- Removable lid on the palm side of a robot thumb's first segment; it gives access to a plug.
- Datum: the next joint's axis; x across, y toward the back, z toward the tip.
- It fills an opening in a metal cover about 24 mm wide, from z = −37.7 to the joint, and continues the cover's rounded surface, which reaches y = −12.
- At the joint the next segment's round caps, 16 mm in diameter, turn about the axis beside the lid's upper end.
- Inside, two metal rails have outer faces at x = ±8.6. Each has a notch 0.8 mm deep, from y = 5 to 8.2 and 8.2 mm long, centred at z = −23.5.
- Beside each notch the cover has a pocket for a clip, out to x = ±10.5, from z = −27.9 to −19.1 and up to y = 9.
- The plug, 4.5 × 7 × 12 mm along z, is fixed to the lid, centred at x −2.6, y −4.5, z −23.5.
- A rubber grip pad, 1.2 mm thick, is bonded over most of the outside.
- An opposing fingertip presses on it with 15 N.
- Opened by hand for service, no visible screws. 2,000 a year.

No screws may show and the rails already have notches, so the lid snaps on. That asks for a tough plastic that can flex, and PC-ABS moulds the rounded outside and the clips in one shot.

Each clip is 5 mm wide and about 1 mm thick, with a 0.5 mm barb. It has to spread by 0.45 mm over a free length of 6.8 mm, a strain of about 1.5%. The barb leads in at 20° and lets go over a 50° slope, so a pull opens the lid without a tool. Windows in front of the clips let pins of the mould form the barbs, which saves slides; the pad hides them.

The wall is 1.3 mm under the pad, which lies 0.6 mm deep so that nothing gets under its edge; the other 0.6 mm stands out. A gap of 0.1 mm runs round the rim, down to 0.01 mm at the rounded corners near z = −12, and under a fingertip's push the rim settles on the cover. Mouldings vary by more than 0.01 mm, so a lid can touch at those corners before it is home: its outline must be drawn in there too, to the full 0.1 mm. Two ribs inside carry the plug.

The part in build123d (millimetres):

```python
"""Thumb lid. Closes the cover on the palm side, under the pad, and clips to the rails inside"""

from bisect import bisect
from functools import cache
from itertools import accumulate
from math import asin, atan2, copysign, cos, dist, hypot, pi, radians, sin, tan
from build123d import *

PAD_SUNK = 0.6
RAIL = (6.2, 8.6)
THUMB_PLUG, THUMB_PLUG_AT = (4.5, 7, 12), (-2.6, -4.5, -23.5)  # the plug's size, and its middle
COVER_ROWS = ((-51.5, 8.4, 3, 9.4), (-50, 10.2, 0.4, 11.9), (-46, 11.3, -3.4, 14.9), (-40, 11.8, -8.6, 17.4), (-34, 12, -11.6, 18.3), (-24, 12.1, -12.2, 18.4), (-10, 11.9, -11.9, 17.9), (0, 11.4, -10.6, 17.4), (6.5, 11, -9, 17), (8.6, 10.5, -8.2, 16.5), (9.8, 9.6, -7.2, 15.6), (10.3, 8.4, -6, 14.3))
COVER_FORM = (0.3, 0.2, 2.4, 4, 0.06)
COVER_OPENING = [(-15, -1.3), (-9.6, -3, -1.4), (0, 0, 8.4), (11.9, 7.3, -3), (12.5, 12), (-15, 12)]
COVER_PAD = [(-15, -37.7), (-1.8, -36.9, 4), (0, -14.5, 8), (-8.8, -3.9, 1), (-15, -3.5)]
LID_DRAFT, CLIP_TAPER = 0.7, 3
LID_WALL, LID_BAND, LID_GAP, LID_RIB = 1.3, (-2.2, -14), 0.1, (1.3, 7.5)  # the lid under that pad: the band that shows beside the cap, from y and z; thickness and pitch of the plug's two ribs
CLIP, CLIP_Z, CLIP_ROOT, CLIP_NOTCH, CLIP_WINDOW = (5, 1, 0.5), -23.5, (-8.3, -1.4), (5, 8.2, 0.8), 3  # its clips: width, thickness, barb; their roots, and their notches in the rails: from y, to y, depth


def across(x):
    """The plane of side outlines (y, z) at x; it faces +x."""
    return Plane.YZ.offset(x)


def level(z):
    return Plane.XY.offset(z)


def plus(a, b, times=1):
    return tuple(p + times * q for p, q in zip(a, b))


def joined(runs, plane):
    """A face bounded by points and arcs (start, middle, end), with straight lines between them."""
    edges = []
    for run, after in zip(runs, runs[1:] + runs[:1]):
        if len(run) == 3 and dist(run[0], run[2]) > 1e-6:
            edges.append(Edge.make_three_point_arc(*run))
        if dist(run[-1], after[0]) > 1e-6:
            edges.append(Edge.make_line(run[-1], after[0]))
    face = Face(Wire(edges))
    return plane * (face if face.normal_at().Z > 0 else -face)


def outline(corners, plane=Plane.XY):
    """A polygon; a corner (u, v, r) is rounded."""
    runs = []
    for before, corner, after in zip(corners[-1:] + corners[:-1], corners, corners[1:] + corners[:1]):
        at = Vector(corner[:2])
        if len(corner) == 2:
            runs.append([corner])
            continue
        a, b = ((Vector(p[:2]) - at).normalized() for p in (before, after))
        half, r = radians(a.get_angle(b)) / 2, corner[2]
        runs.append([tuple(at + v)[:2] for v in (a * (r / tan(half)), (a + b).normalized() * (r / sin(half) - r), b * (r / tan(half)))])
    return joined(runs, plane)


def belt(wheels, plane=Plane.XY):
    """The outline that runs anticlockwise through points (u, v) and round circles (u, v, r); a negative r is a hollow."""
    wheels = [(*w, 0)[:3] for w in wheels]
    ways = [atan2(b[1] - a[1], b[0] - a[0]) - asin((b[2] - a[2]) / dist(a[:2], b[:2])) for a, b in zip(wheels, wheels[1:] + wheels[:1])]
    runs = []
    for (u, v, r), come, go in zip(wheels, ways[-1:] + ways[:-1], ways):
        sweep = (go - come) % (2 * pi) if r > 0 else -((come - go) % (2 * pi))
        runs.append([(u + r * sin(come + sweep * k), v - r * cos(come + sweep * k)) for k in (0, 0.5, 1)] if r else [(u, v)])
    return joined(runs, plane)


def oblong(u0, u1, v0, v1, plane=Plane.XY, r=0, r1=None):
    """A rectangle, its corners rounded by r at v0 and r1 at v1."""
    low, high = ((k,) if k else () for k in (r, r if r1 is None else r1))
    return outline([(u0, v0, *low), (u1, v0, *low), (u1, v1, *high), (u0, v1, *high)], plane)


def between(rows, at):
    """The row at a place, on curves that pass through the given rows and never overshoot them."""
    rates = [[(v - u) / (b[0] - a[0]) for u, v in zip(a, b)] for a, b in zip(rows, rows[1:])]
    slopes = [rates[0], *([2 * p * q / (p + q) if p * q > 0 else 0 for p, q in zip(a, b)] for a, b in zip(rates, rates[1:])), rates[-1]]
    k = min(max(bisect([r[0] for r in rows], at) - 1, 0), len(rows) - 2)
    h = rows[k + 1][0] - rows[k][0]
    t = (at - rows[k][0]) / h
    return [(1 + 2 * t) * (1 - t) ** 2 * a + t * (1 - t) ** 2 * h * p + t * t * (3 - 2 * t) * b + t * t * (t - 1) * h * q for a, b, p, q in zip(rows[k], rows[k + 1], slopes[k], slopes[k + 1])]


def arch(half, high, n, count, lean=0.0):
    """Evenly spaced points (u, v) over a half oval, from u = half to -half; n: 2 an ellipse, 5 nearly square; lean: how far its flanks slope in, for each unit of height."""
    fine = [(copysign((half - lean * v) * abs(cos(t)) ** (2 / n), cos(t)), v) for t in (pi * k / 1200 for k in range(1201)) for v in [high * abs(round(sin(t), 12)) ** (2 / n)]]
    run = [0, *accumulate(dist(a, b) for a, b in zip(fine, fine[1:]))]
    spots = [(bisect(run, s := run[-1] * k / count) - 1, s) for k in range(1, count)]
    return [fine[0], *(plus(fine[i], plus(fine[i + 1], fine[i], -1), (s - run[i]) / (run[i + 1] - run[i])) for i, s in spots), fine[-1]]


def bow(points, way, lean=0.0):
    """A spline that leaves its first point along way and comes back against it; both ends lean toward each other."""
    step, inward = dist(points[0], points[1]), (Vector(points[-1]) - Vector(points[0])).normalized() * lean
    return Edge.make_spline(points, [(inward + Vector(way) * sense).normalized() * step for sense in (1, -1)], parameters=list(range(len(points))), scale=False)


@cache
def hull(rows, form, grow=0.0, count=20):
    """A smooth body along z with flat sides, a rounded palm and a back with two shoulders; grow thickens it all round."""
    steps = [0, *accumulate(hypot(b[0] - a[0], 1.5 * max(abs(v - u) for u, v in zip(a[1:], b[1:]))) for a, b in zip(rows, rows[1:]))]
    rows, wires, (palm_share, back_share, palm_full, back_full, narrowing) = [(s, *row) for s, row in zip(steps, rows)], [], form
    for k in range(count):
        _, z, half, y0, y1 = between(rows, steps[-1] * k / (count - 1))
        low, high = y0 + palm_share * (y1 - y0), y1 - back_share * (y1 - y0)
        lean = narrowing * half / (y1 - high)
        palm = [(u, low - v, z) for u, v in arch(half + grow, low - y0 + grow, palm_full, 12)]
        back = [(-u, high + v, z) for u, v in arch(half + grow, y1 - high + grow, back_full, 20, lean)]
        wires.append(Wire([bow(palm, (0, -1, 0)), Edge.make_line(palm[-1], back[0]), bow(back, (0, 1, 0), lean), Edge.make_line(back[-1], palm[0])]))
    return Solid.make_loft(wires)


def through(face):
    """A side outline at x = 0, run right across a digit."""
    return Pos(-15, 0, 0) * Solid.extrude(face, (30, 0, 0))


CUT, KEEP = Mode.SUBTRACT, Mode.INTERSECT


def lid_zone(gap=0.0):
    """Where the lid lies, seen from the side: under the pad, and in a band up to the cap."""
    (y, z), pad = LID_BAND, outline(COVER_PAD, across(0))
    return Pos(0, -gap, gap) * (pad + oblong(COVER_PAD[0][0], y, z, 0, across(0)))


def lid_outline():
    return lid_zone(LID_GAP) - belt(COVER_OPENING, across(0))


def lid_skin():
    """The lid's outside, sunk where the pad lies."""
    with BuildPart() as recess:
        add(through(outline(COVER_PAD, across(0))))
        add(hull(COVER_ROWS, COVER_FORM, -PAD_SUNK), mode=CUT)
    with BuildPart() as skin:
        add(hull(COVER_ROWS, COVER_FORM))
        add(through(lid_outline()), mode=KEEP)
        add(recess.part, mode=CUT)
    return skin.part


def clip_band():
    """The width of a clip, and of the window before it, narrows toward the barb."""
    half, lean = CLIP[0] / 2, tan(radians(CLIP_TAPER))
    return through(outline([(y, CLIP_Z + side * (half - lean * y)) for y, side in ((-15, -1), (10, -1), (10, 1), (-15, 1))], across(0)))


def clip_face():
    """A clip's inner side, from before the lid to its barb, which has a return of 50 degrees."""
    x, start, barb = RAIL[1] + 0.05, CLIP_NOTCH[0] - 0.05, CLIP[2]
    return [(x + (start + 15) * tan(radians(LID_DRAFT)), -15), (x, start), (x - barb, start + barb / tan(radians(50)))]


def lid_fittings():
    """Two clips with a lead-in of 20 degrees, and two ribs for the plug; they reach into the lid's wall."""
    (_, (x, start), (barb, crest)), thick, (root, free), (rib, pitch) = clip_face(), CLIP[1], CLIP_ROOT, LID_RIB
    tip = crest + 0.3 + CLIP[2] / tan(radians(20))
    corners = [(x, root), (x + 2, -5), (x + 1.9, free), (x + thick + 0.15, free), (x + thick, tip), (x, tip), (barb + 0.02, crest + 0.3), (barb, crest), (x - 0.2, start)]
    clip = Solid.extrude(outline(corners, level(-40)), (0, 0, 40)) & clip_band()
    seat, z = THUMB_PLUG_AT[1] - THUMB_PLUG[1] / 2, THUMB_PLUG_AT[2]
    return [clip, clip.mirror(Plane.YZ), *(Solid.extrude(oblong(-5, 5, -10.8, seat, level(z + side * pitch / 2 - rib / 2)), (0, 0, rib)) for side in (-1, 1))]


def lid_windows():
    """The mould's pins pass through them to form the barbs."""
    face, x = clip_face(), RAIL[1] - CLIP_WINDOW
    pin = Solid.extrude(outline([(x, -15), *face, (x + 1, face[-1][1])], level(-40)), (0, 0, 40)) & clip_band()
    return [pin, pin.mirror(Plane.YZ)]


with BuildPart() as lid:
    add(lid_skin())
    add(hull(COVER_ROWS, COVER_FORM, -PAD_SUNK - LID_WALL), mode=CUT)
    add(lid_fittings())
    add(lid_windows(), mode=CUT)

result = lid.part
```
